- Hinge shaft for the swing-down frame that holds a robot vacuum's two rollers in.
- Only the frame's left side has a latch. The shaft must hold the right side up too, by making both of the frame's arms turn together.
- Distances are along the shaft from its right end.
- Frame arms: 0 to 2.6 and 199.9 to 202.5. Their seats will be moulded to whatever section the shaft has. Nothing may stand out beyond them.
- Bearings: round 4.8 mm bores in the head's shroud, at 11 to 15.4 and 183.6 to 188. The shaft is pushed in through them from one side.
- Load: the rollers' right ends, 2 N with jolts, 40 mm behind the shaft. The arms' free ends, 77 mm behind it, may sag by 1 mm.
- Wet hair, dust and grit close to the floor.
- Quantity: 500,000 a year.

The shaft has to turn in round bores and yet carry torque into both arms. A hexagonal bar does both without any machining. At 4 mm across flats its corners measure 4.62 mm, which leaves 0.18 mm of play in the 4.8 mm bores, and its flats key into the arms.

Twist decides the material. The torque is 2 N × 40 mm = 80 N·mm over 200 mm. With a torsion constant of 29.5 mm⁴, steel twists by 0.007 rad, which is 0.5 mm at the arms' ends. A plastic rod, about a hundred times softer, would let the right side hang open.

Stainless 304 needs no plating on cut ends next to damp hair. The rod is sawn from drawn bar to 202.5 mm, flush with the arms' outer faces, and tumbled to take off the burrs.

The model, in CadQuery:

```python
"""Frame rod."""

import math
import cadquery as cq

FRAME_Y = (-98, 104.5)
ROD_AF = 4

result = (
    cq.Workplane("XY")
    .polygon(6, ROD_AF / math.cos(math.pi / 6))
    .extrude(FRAME_Y[1] - FRAME_Y[0])
)
```
